- Four of these hold the loose steel sheets of one transformer limb together, with a tie plate at front and rear. No bolt may pass through the sheets.
- Datum: limb axis. In each quarter the stack's corners lie at (70, 47), (65, 59), (60, 67), (52.5, 76) and (45, 83) mm; the tie plate's outer corner is at (30, 100).
- Heights: 80 and 240 mm above and below the coil's middle.
- Room: the coil's bore passes 3 mm outside the front tie plate's corners.
- Two strips, each 16 mm wide, bear on each flat side. A short circuit presses the coil inward with about 0.58 MPa × 62 × 560 mm = 20 kN a side, shared by the four places.
- The core's flux induces 7.7 V in any closed loop round the limb.
- Surroundings: up to about 140 °C, dry.
- Yearly need: 3,600.

A closed metal hoop here would be a shorted turn at 7.7 V, so the band has to be an insulator. Glass tape with resin is wound taut round the finished limb and cured there. It takes up the real size of the stack, which a ready-made ring couldn't do.

The tape runs from corner to corner of the four widest packets and over the tie plates. It bridges the small steps between them, so no filler is needed. It passes the fifth packet's corner at (45, 83) with 0.7 mm to spare; the tie plates hold that packet through the narrower ones.

The build is 0.8 mm. At the front tie plate's corners that leaves about 2.3 mm to the coil's bore, enough to lower the coil past.

The band is 30 mm wide. In a short circuit each one takes 20 / 4 = 5 kN a side through two strips, and 5,000 / (2 × 16 × 30) is about 5 MPa of pressure on the glass.

CAD program (CadQuery, mm):

```python
"""Limb band. Glass tape drawn taut over the corners of the wide packets and the tie plates.
The outline dips to the fifth packet's corner at (45, 83); the real tape runs straight past it, 0.7 outside."""

import cadquery as cq

STEPS = ((140, 47), (130, 59), (120, 67), (105, 76), (90, 83), (75, 87), (60, 90))
CORE_HALF = STEPS[-1][1]
TIE_W = 60
TIE_T = 8
TIE_STRIP_T = 2
PACKING_T = TIE_T + TIE_STRIP_T
BAND_W = 30
BAND_T = 0.8
CLAMP_IN = CORE_HALF + PACKING_T

quarter = [(width / 2, half) for width, half in STEPS[:5]] + [(TIE_W / 2, CLAMP_IN)]
upper = quarter + [(-x, y) for x, y in reversed(quarter)]
corners = upper + [(-x, -y) for x, y in upper]

inside = cq.Workplane("XY").polyline(corners).close().extrude(BAND_W / 2, both=True)
band = (
    cq.Workplane("XY")
    .polyline(corners)
    .close()
    .offset2D(BAND_T, "arc")
    .extrude(BAND_W / 2, both=True)
    .cut(inside)
)

result = band
```
